This cap closes the flat side of a cat toy's rolling ball around its axle, and turns with the ball. Distances are from the ball's centre along the axle.

- It sits on the shell's flat end wall at 17.3 mm.
- A bearing boss, 8.6 mm across and split into two halves, stands out of that wall to 18.4 mm. The cap must keep the halves together.
- A stretched rubber skin surrounds it. The skin's opening is 26 mm across, and its lip can press on anything beneath it at 18.2 mm.
- A frame that does not turn begins at 19.4 mm; nothing may touch it.
- The axle does not turn either. In front of the boss it has a flange, 8.2 mm across, from 18.55 mm to the frame. The cap goes on over this flange and must not touch it.
- Lamps behind the wall must shine out through the cap on one side of the toy, while the inside stays hidden when they are off.
- Cat hair must not get in under the skin's edge. No tools or glue at assembly.
- Quantity: 400,000 a year, two per toy.

Light has to pass and claws will strike it, so the cap is smoked clear polycarbonate, moulded in a polished tool. The same cap serves both sides.

Its 8.7 mm hole rings the 8.6 mm boss and holds the two bearing halves together. The hole keeps that width to the front, so it passes over the axle's 8.2 mm flange and, when centred, clears it by 0.25 mm all round. A brim, 28 mm across and 1.0 mm thick, reaches 1 mm under the skin's lip. As the brim's face lies at 18.3 mm and the lip wants to sit at 18.2, the rubber presses on it, which holds the cap and closes the edge to hair. The cap buttons in by hand.

The visible disc is 25.8 mm across, so it fits the 26 mm opening, and 1.6 mm thick. A raised rim of 0.2 mm brings it to 19.1 mm, 0.3 mm short of the plane where the frame begins. The brim has one flat, 13.4 mm from the axis, for the gate; what remains of the gate hides under the lip and does not press into the skin.

The part in FreeCAD (millimetres):

```python
"""Hub cap."""

import math

import FreeCAD as App
import Part
from FreeCAD import Vector

END_OUT = 17.3
BEARING_D = 8.6
LEAD_IN = 0.3
CAP_R, CAP_T, CAP_RIM_W, CAP_RIM_H = 12.9, 1.6, 1.4, 0.2
BRIM_R = 14.0
BRIM_T = 1.0
CAP_PLAY = 0.1
BRIM_FLAT = 13.4  # a flat on the brim, under the lip, keeps what is left of the gate off the skin

brim, face, bore = END_OUT + BRIM_T, END_OUT + CAP_T, (BEARING_D + CAP_PLAY) / 2

outline = Part.makePolygon([Vector(x, 0, z) for x, z in (
    (CAP_R, brim + LEAD_IN), (CAP_R, face), (CAP_R - CAP_RIM_H, face + CAP_RIM_H), (CAP_R - CAP_RIM_W, face + CAP_RIM_H),
    (CAP_R - CAP_RIM_W - 0.5, face), (bore, face),
    (bore, END_OUT + LEAD_IN), (bore + LEAD_IN, END_OUT), (BRIM_R - LEAD_IN, END_OUT), (BRIM_R, END_OUT + LEAD_IN), (BRIM_R, brim),
    (CAP_R + LEAD_IN, brim))])
# the fillet between the brim and the cap
mid = LEAD_IN * (1 - math.sqrt(0.5))
fillet = Part.Arc(Vector(CAP_R + LEAD_IN, 0, brim), Vector(CAP_R + mid, 0, brim + mid), Vector(CAP_R, 0, brim + LEAD_IN))
section = Part.Face(Part.Wire(outline.Edges + [fillet.toShape()]))

part = section.revolve(Vector(0, 0, 0), Vector(0, 0, 1), 360)
part = part.cut(Part.makeBox(BRIM_R, 4 * BRIM_R, CAP_T + 2, Vector(BRIM_FLAT, -2 * BRIM_R, END_OUT - 1)))

result = part
Part.show(result)
```
